- Leads air from the top of a floor scrubber's dirty-water tank down to the suction motor beneath, and keeps water out of it.
- Datum: the outer, lower face of the tank's HDPE floor over the motor. The floor is 7 mm thick, with a 50 mm hole.
- Below it, a rubber gasket with a 50 mm bore, 6 mm thick and squeezed to 5 mm by the motor, needs centring. The motor's inlet is 44 mm.
- A bought float cage with its shut-off ball pushes onto the top 15 mm of a 50 mm pipe. It hangs beside the pipe to 131 mm below its end, and stands 32 mm above it.
- The level switch trips by 50 mm above the datum; the cage must stay clear of that. The tank's roof is at 250 mm.
- 25 L/s of damp air, at some 6 kPa below atmosphere. 200 a year.

The joint with the floor has to be watertight for good, right above a motor. So the pipe is HDPE like the tank, and is welded in. The bead runs round the pipe inside the tank, and is laid through the tank's mouth above; on the lower face it would hold the gasket off.

Cage and hole ask for 50 mm outside. A 3 mm wall leaves the motor's own 44 mm, so the air meets no step. At 25 L/s it moves at 16 m/s, and its dynamic pressure is about 160 Pa, little beside 6 kPa.

The cage sets the height. Its foot hangs 131 mm below the pipe's end and must clear the 50 mm level, which takes at least 181 mm. At 190 mm the foot stands 9 mm above the level, and the cage's top at 222 mm is well under the roof.

Below the floor the pipe stands out 3 mm, and centres the gasket. With the gasket squeezed to 5 mm, it ends 2 mm short of the motor. That makes 193 mm of stock pipe, sawn square at both ends.

CAD program (CadQuery, mm):

```python
"""Standpipe. z runs up from the ground under the scrubber; the brief's datum, the lower face of the tank's floor, is at FAN_Z."""

import cadquery as cq

FAN_Z = 850
STANDPIPE_D, STANDPIPE_WALL, STANDPIPE_Z, STANDPIPE_TOP = 50, 3, FAN_Z - 3, 1040

result = (
    cq.Workplane("XY", origin=(0, 0, STANDPIPE_Z))
    .circle(STANDPIPE_D / 2)
    .circle(STANDPIPE_D / 2 - STANDPIPE_WALL)
    .extrude(STANDPIPE_TOP - STANDPIPE_Z)
)
```
